- Two flat propeller guards of a drone meet end to end at the outermost point of each rotor. This part joins them.
- Datum: the motor's axis, with the seam on the radius that points away from the craft.
- Both guards are ring segments, 90 mm inside and 110 mm outside radius, 3 mm thick, level with each other. Each is also bolted to the frame.
- The joint may use the guards' top and bottom faces. Nothing may reach inside the 90 mm radius, where the air passes.
- On some rotors a motion-capture marker or its seat stands on the joint, with its middle about 5 mm to one side of the seam. The seat has the wider foot: an octagon 19 mm across corners and 17.6 mm across flats, with a flat facing along the ring.
- It carries no flight load, but must keep the ends level when the guard brushes a wall.
- Indoor use; a broken guard is changed with hand tools.
- 40 a year.

A lap plate over the seam does the job with one flat piece. I make it from 3 mm phenolic laminate, the guards' own thickness, so it can be routed from sheet left over between them.

It follows the ring exactly, from 90 to 110 mm radius. It adds nothing to the guard's outline and leaves the air passage open. It spans 30° of arc, about 52 mm along the middle of the ring.

One M3 bolt holds each guard, on the 100 mm radius and 10° from the seam. That puts the bolts 34.7 mm apart, which leaves about 29 mm between their heads for the marker. The seat stands 5.2 mm off the middle of that gap and reaches 8.8 mm further, so it clears the nearer head by only about 0.5 mm; the bolts can't move closer together. Each guard is also bolted to the frame, so one bolt here is enough to keep it from turning.

The corners are rounded to 3 mm, because hands and walls meet them.

The model, in build123d:

```python
"""Tip splice. Laps the seam of two guards; its origin is the motor's axis."""

from math import cos, radians, sin
from build123d import *

THICK = 3
M3_CLEAR = 3.2
GUARD_IN = 90
GUARD_OUT = 110
GUARD_MID = (GUARD_IN + GUARD_OUT) / 2
TIP_SPLICE_ARC, TIP_BOLT_ARC = 30, 20
SPLICE_CORNER = 3


def polar(r, angle, x=0, y=0):
    return x + r * cos(radians(angle)), y + r * sin(radians(angle))


def about_x(corners):
    """Half an outline, completed by its mirror image."""
    return corners + [(x, -y, *r) for x, y, *r in corners[::-1] if y]


def outline(corners):
    """A face through corners (x, y) or (x, y, radius)."""
    face = Face(Wire.make_polygon([c[:2] for c in corners]))
    for x, y, r in (c for c in corners if len(c) == 3):
        face = face.fillet_2d(r, [face.vertices().sort_by_distance((x, y, 0))[0]])
    return face


with BuildPart() as splice:
    with BuildSketch() as plan:
        Circle(GUARD_OUT)
        Circle(GUARD_IN, mode=Mode.SUBTRACT)
        add(outline(about_x([(0, 0), polar(2 * GUARD_OUT, TIP_SPLICE_ARC / 2)])), mode=Mode.INTERSECT)
        fillet(plan.vertices().filter_by(lambda v: abs(v.Y) > 1), SPLICE_CORNER)
    extrude(amount=THICK)
    with PolarLocations(GUARD_MID, 2, -TIP_BOLT_ARC / 2, 2 * TIP_BOLT_ARC):
        Hole(M3_CLEAR / 2)

result = splice.part
```
